The density gauge of a sealed SF6 tank must be readable from the front of the switchgear, well ahead of the tank itself. Design the stub that carries it and connects it to the gas. Distances are from the tank's outer face.

- Tank: 3 mm stainless 304 wall with a 16.2 mm hole.
- Gauge: 68 mm across, 0.15 kg, G1/4 male thread 11 mm long. It seals on a bonded washer, 20.6 mm outside and 2 mm thick, whose seat is 157 mm in front of the face.
- A wire bundle runs upright past the stub, 29 to 51 mm in front of the face. Its edge is 32 mm from the stub's axis.
- Gas at up to 0.59 bar above atmosphere, to be kept for 30 years without refilling.
- Need: 200 a year.

A gauge 68 mm across would foul the wire bundle if it sat close to the tank, so the stub is long: 157 mm from wall to seat.

I turn it from thick-walled stainless 304 tube, 22 mm outside and 10 mm inside. The tube brings the gas passage with it, which saves drilling a hole 163 mm deep, and the steel welds to the tank.

At the rear a 16 mm spigot, 6 mm long, centres the stub in the wall's hole and stands 3 mm out inside. The shoulder in front of it rests on the wall and sets the length.

The front face keeps a flat 21 mm across inside its chamfer, enough for the 20.6 mm washer. The G1/4 thread is 14 mm deep. The gauge enters only 9 mm, so it tightens on the washer and not on the end of the thread.

The gauge's weight hardly counts: 1.5 N at about 180 mm gives 270 N mm, under 1 MPa in the spigot.

CAD program (CadQuery, mm):

```python
"""Gauge port."""

import math
import cadquery as cq

WALL = 3
TANK_Y = 245
PORT_D, PORT_SPIGOT, PORT_BORE = 22, 16, 10
GAUGE_Y = 88


def tap(body, face, depth, size):
    """Blind threads from face to depth; the core hole goes two pitches further."""
    core = depth + math.ceil(2 * COARSE[size])
    body = body.faces(face).workplane(origin=(0, 0, 0)).hole(TAP_DRILL[size], core)
    return body.faces(face).workplane(origin=(0, 0, 0)).hole(size, depth)


G_QUARTER = 13.16  # ISO 228
COARSE = {4: 0.7, 5: 0.8, 6: 1, 8: 1.25, 10: 1.5, 12: 1.75, 16: 2, G_QUARTER: 1.337}
TAP_DRILL = {4: 3.3, 5: 4.2, 6: 5, 8: 6.8, 10: 8.5, 12: 10.2, 16: 14, G_QUARTER: 11.8}
length = TANK_Y - GAUGE_Y

port = (
    cq.Workplane("XZ")
    .circle(PORT_D / 2)
    .extrude(length)
    .faces(">Y")
    .workplane(origin=(0, 0, 0))
    .circle(PORT_SPIGOT / 2)
    .extrude(2 * WALL)
    .faces("<Y or >Y")
    .edges()
    .chamfer(0.5)
)
port = port.faces("<Y").workplane(origin=(0, 0, 0)).hole(PORT_BORE)
port = tap(port, "<Y", 14, G_QUARTER)

result = port
```
